Three A-section V-belts at 15 mm pitch come from a 90 mm motor pulley 434 mm away and must be slowed 3.5 to 1. Heights are from the middle belt's plane. The driven shaft is upright, 25 mm in diameter with an 8 × 7 × 40 key; its shoulder is 25 mm above that plane and its end 19 mm below. A 42 mm washer, 5 mm thick, and an M10 bolt hold the pulley up from beneath. A fixed housing begins 42 mm above the plane. A floor lies 72.5 mm below it, and the pulley must drop clear of the shaft inside that space. It carries 81 N m at 406 rpm in either direction, in a dusty enclosure. 600 are needed each year.

The ratio gives 3.5 × 90 = 315 mm datum diameter. At that size the standard groove angle is 38°. Three grooves at 15 mm pitch need a rim 50 mm wide, so its underside lies 25 mm below the belt plane and 47.5 mm above the floor. That is enough to slide off 44 mm of shaft.

The washer has to press on the pulley and not on the shaft's end. I sink a 44 mm recess 5 mm into the hub. Its floor is 1 mm beyond the shaft, and the washer ends flush with the underside.

Grey iron is the usual choice for V-grooves, and casting leaves out most of the metal between hub and rim. The web is 10 mm thick with four 70 mm holes, and the hollows have 7° of draft. About 7 mm of rim remains under the grooves. Faces, grooves and bore are turned, and the keyway is broached.

The part in CadQuery (millimetres):

```python
"""Input pulley. z = 0 is its underside, 25 below the middle belt's plane."""

from math import radians, tan
import cadquery as cq

KEYS = {25: (8, 7, 4, 3.3, 40), 28: (8, 7, 4, 3.3, 50), 38: (10, 8, 5, 3.3, 32), 48: (14, 9, 5.5, 3.8, 45),
        70: (20, 12, 7.5, 4.9, 100), 80: (22, 14, 9, 5.4, 63)}  # DIN 6885 by shaft: width, height, depth in shaft and hub, length
KEY_ROOT = 0.5  # radius in a keyway's corners, and chamfer of its key
LEAD_IN = 1
WEB_DRAFT = 7
WEB_FILLET = 6
DRAFT = 1.5
PULLEY_W = 50
PULLEY_WEB, PULLEY_WEB_SPAN, PULLEY_HOLE_D = 10, (34, 138), 70
INPUT_PULLEY_D = 315
INPUT_GROOVE_ANGLE = 38
INPUT_END_D = 25
INPUT_END_L = 44  # of shaft in the pulley; less than the room over the floor, so that the pulley comes off in place
GROOVE_W, GROOVE_RIM, GROOVE_DEPTH, GROOVE_PITCH = 11, 2.75, 13.75, 15  # A and SPA grooves, ISO 4183
GROOVES = [PULLEY_W / 2 + k * GROOVE_PITCH for k in (-1, 0, 1)]
END_WASHER_D = 42
PULLEY_RECESS_D, PULLEY_RECESS = END_WASHER_D + 2, PULLEY_W - INPUT_END_L - 1  # for the large pulley's end washer; the shaft ends 1 inside the hub


def half_section(points):
    """A section (radius, z) to revolve about Z."""
    return cq.Workplane("XZ").polyline(points).close()


def keyed_bore(d, length):
    """A hub's bore from z = 0 up, with a lead-in at each end and its DIN 6885 keyway on +X."""
    width, _, _, depth, _ = KEYS[d]
    keyway = (
        cq.Workplane("XY")
        .box(d / 2 + depth, width, length, centered=(False, True, False))
        .faces(">X").edges("|Z").fillet(KEY_ROOT)
    )
    return half_section([(0, 0), (d / 2 + LEAD_IN, 0), (d / 2, LEAD_IN), (d / 2, length - LEAD_IN), (d / 2 + LEAD_IN, length), (0, length)]).revolve().union(keyway)


def web_hollows(hub, rim, web, depth, z=0):
    """A cast wheel's two hollows, between the radii of hub and rim at a web that lies about z."""
    spread = depth * tan(radians(WEB_DRAFT))
    return (
        half_section([(hub, web / 2), (rim, web / 2), (rim + spread, web / 2 + depth), (hub - spread, web / 2 + depth)])
        .revolve()
        .faces("<Z").edges().fillet(WEB_FILLET)
        .mirror("XY", union=True)
        .translate((0, 0, z))
    )


def web_hole(d, web):
    """A cast hole, drafted both ways from the middle of a web."""
    mouth = d / 2 + web * tan(radians(2 * DRAFT))
    return half_section([(0, -web), (mouth, -web), (d / 2, 0), (mouth, web), (0, web)]).revolve()


def vee(datum_d, angle, above, below, z=0):
    """The section of a belt or groove, from so far above the datum line to so far below."""
    r, slope = datum_d / 2, tan(radians(angle / 2))
    return half_section([(r + out, z + s * (GROOVE_W / 2 + out * slope)) for out, s in ((-below, -1), (above, -1), (above, 1), (-below, 1))])


wheel = (
    cq.Workplane("XY")
    .circle(INPUT_PULLEY_D / 2 + GROOVE_RIM)
    .extrude(PULLEY_W)
    .edges("%CIRCLE").chamfer(LEAD_IN)
    .cut(keyed_bore(INPUT_END_D, PULLEY_W))
)
for z in GROOVES:
    wheel = wheel.cut(vee(INPUT_PULLEY_D, INPUT_GROOVE_ANGLE, GROOVE_RIM + 1, GROOVE_DEPTH - GROOVE_RIM, z).revolve())

wheel = wheel.cut(web_hollows(*PULLEY_WEB_SPAN, PULLEY_WEB, PULLEY_W / 2, PULLEY_W / 2))
hole = web_hole(PULLEY_HOLE_D, PULLEY_WEB).val()
holes = (
    cq.Workplane("XY", origin=(0, 0, PULLEY_W / 2))
    .polarArray(sum(PULLEY_WEB_SPAN) / 2, 45, 360, 4)
    .eachpoint(lambda loc: hole.moved(loc), useLocalCoordinates=True)
)
wheel = wheel.cut(holes)

recess_r = PULLEY_RECESS_D / 2
recess = half_section([(0, 0), (recess_r + LEAD_IN, 0), (recess_r, LEAD_IN), (recess_r, PULLEY_RECESS), (0, PULLEY_RECESS)]).revolve()

result = wheel.cut(recess)
```
